- Job: an intermediate gear in a microscope's fine focus. It rides loose on the fine shaft, carries a wheel that drives it, and drives a larger wheel beside it.
- The shaft is 2.8 mm across and turns 17 times for each turn of this part.
- Along the shaft there are 4.9 mm between a brass carrier's face, the datum, and the next pinion.
- Driven wheel: 50 teeth, module 0.4, 20°, profile shift −0.3, from 0.3 to 2.3 mm, centre distance 12.4 mm, ratio 50 to 12.
- Wheel to be carried: 4 mm bore, 2 mm thick. It must pass over the driven wheel without touching, and mesh with teeth that reach from 0.1 to 5.1 mm.
- Tooth force at most 330 N mm x (12 / 50) / 10 mm = 7.9 N; torque 19 N mm.
- Made 2,000 times a year; runs in grease at 5 to 40 °C.

With only 12 teeth of module 0.4 around a 2.8 mm shaft, the metal under the teeth is the tight spot. A standard tooth would leave 0.47 mm between root and bore, and would be undercut. A profile shift of +0.3 cures the undercut and raises that wall to 0.58 mm. The torque then causes only about 2 MPa of shear.

It is turned and hobbed from free-cutting steel and blackened. The 2.87 mm bore leaves 0.07 mm of play on the shaft.

The teeth are 2.6 mm long and cover the driven wheel on both sides. Their end is the seat for the carried wheel, which so clears the driven one by 0.4 mm. That wheel presses onto a 4.03 mm spigot, 2 mm long like the wheel.

The whole is 4.6 mm long, which leaves 0.3 mm of end play. Tooth stress is 7.9 / (2 x 0.4 x 0.3) = 33 MPa.

CAD program (build123d, mm):

```python
"""Middle pinion, along z. The carrier's face, the brief's datum, lies at z = 63, and +z leads from it to the next pinion."""

from math import acos, cos, degrees, pi, radians, sin, tan
from build123d import *

MODULE, DRIVE_TEETH, SMALL_TEETH, WHEEL_TEETH, SHIFT, BACKLASH = 0.4, 24, 12, 50, 0.3, 0.04
UP = (0, 0, 1)
CUT = Mode.SUBTRACT
SIDES = (-1, 1)


def polar(r, angle, *z):
    return (r * cos(radians(angle)), r * sin(radians(angle)), *z)


def outline(points):
    """A sketch from corners (u, v) or (u, v, radius); a list among them is a spline on from the corner before."""
    with BuildSketch() as sketch:
        with BuildLine():
            last = points[0]
            for p in [*points[1:], points[0]]:
                run = p if isinstance(p, list) else [p]
                if run[-1][:2] != last[:2]:
                    (Spline if run is p else Line)(*[q[:2] for q in (last, *run)])
                last = run[-1]
        make_face()
        for u, v, *r in [p[-1] if isinstance(p, list) else p for p in points]:
            if any(r):
                fillet(sketch.vertices().sort_by_distance((u, v, 0))[0], r[0])
    return sketch.face()


def spin(profile, at=Pos(), mode=Mode.ADD):
    add(at * Solid.revolve(Plane.XZ * outline(profile), 360, Axis.Z), mode=mode)


def steps(start, *lengths):
    """One side of a turned profile: from z = start, each (diameter, z where it ends)."""
    ends = [start] + [z for d, z in lengths]
    return [(d / 2, z) for (d, z1), z0 in zip(lengths, ends) for z in (z0, z1)]


def hollow(outer, inner=None):
    return outer + (inner or [(0, outer[0][1]), (0, outer[-1][1])])[::-1]


def ring(outer, inner, start, end):
    return hollow(steps(start, (outer, end)), steps(start, (inner, end)))


def tip_d(count, shift=0):
    return MODULE * (count + 2 + 2 * shift)


def geared(profile, count, start, end, shift=0):
    """A turned blank with involute teeth from start to end; a tooth points along +x."""
    pressure, pitch_r = radians(20), MODULE * count / 2
    base, root, tip = pitch_r * cos(pressure), pitch_r + MODULE * (shift - 1.25), tip_d(count, shift) / 2 + 0.03
    involute = lambda a: tan(a) - a
    tooth = (MODULE * (pi / 2 + 2 * shift * tan(pressure)) - BACKLASH) / (2 * pitch_r) + involute(pressure)
    flank = [polar(r, degrees(pi / count - tooth + involute(acos(min(base / r, 1))))) for r in (root, (root + tip) / 2, tip)]
    with BuildSketch() as gap:
        with BuildLine():
            a, b = [ThreePointArc(*[(x, s * y) for x, y in flank]) for s in SIDES]
            Line(a @ 0, b @ 0)
            Polyline(a @ 1, (tip + 0.3, 0), b @ 1)
        make_face()
    with BuildPart() as gear:
        spin(profile)
        with BuildSketch(Plane.XY.offset(start)):
            with PolarLocations(0, count, 180 / count):
                add(gap.sketch)
        extrude(amount=end - start, dir=UP, mode=CUT)
    return gear.part


SMALL_D, DRIVE_D, WHEEL_D, ARBOR_D = tip_d(SMALL_TEETH, SHIFT), tip_d(DRIVE_TEETH), tip_d(WHEEL_TEETH, -SHIFT), 4.03
GEARS = {  # blank, teeth, their two ends, profile shift
    "Focus pinion": (hollow(steps(-5, (DRIVE_D, 5), (8.4, 19), (10.95, 51.4), (8.05, 54.7)), steps(-5, (6.1, 54.7))), DRIVE_TEETH, -5, 5),
    "Output wheel": (ring(WHEEL_D, 8, 0, 3.2), WHEEL_TEETH, 0, 3.2, -SHIFT),
    "Reduction wheel": (ring(WHEEL_D, 4, 0, 2), WHEEL_TEETH, 0, 2, -SHIFT),
    "Input pinion": (hollow(steps(67.9, (SMALL_D, 70.6), (4, 75.3)), steps(67.9, (2.48, 75.3))), SMALL_TEETH, 67.9, 70.6, SHIFT),
    "First lay pinion": (hollow(steps(55, (ARBOR_D, 63.1), (SMALL_D, 68.1), (ARBOR_D, 75.3))), SMALL_TEETH, 63.1, 68.1, SHIFT),
    "Middle pinion": (hollow(steps(63.1, (SMALL_D, 65.7), (ARBOR_D, 67.7)), steps(63.1, (2.87, 67.7))), SMALL_TEETH, 63.1, 65.7, SHIFT),
    "Last lay pinion": (hollow(steps(51.3, (SMALL_D, 54.9), (ARBOR_D, 65.3))), SMALL_TEETH, 51.3, 54.9, SHIFT),
    "Lift pinion": (hollow(steps(-30, (14, -27), (10.95, -19), (8.4, -5), (DRIVE_D, 5), (7.95, 58))), DRIVE_TEETH, -5, 5),
    "Fore pinion": (hollow(steps(-81, (7.95, -20.2), (DRIVE_D, -17)), steps(-81, (4.1, -17))), DRIVE_TEETH, -20.2, -17),
    "Cross pinion": (hollow(steps(-13.5, (5.8, -7.6), (DRIVE_D, -4.3)), steps(-13.5, (3.98, -4.3))), DRIVE_TEETH, -7.6, -4.3)}

result = geared(*GEARS['Middle pinion'])
```
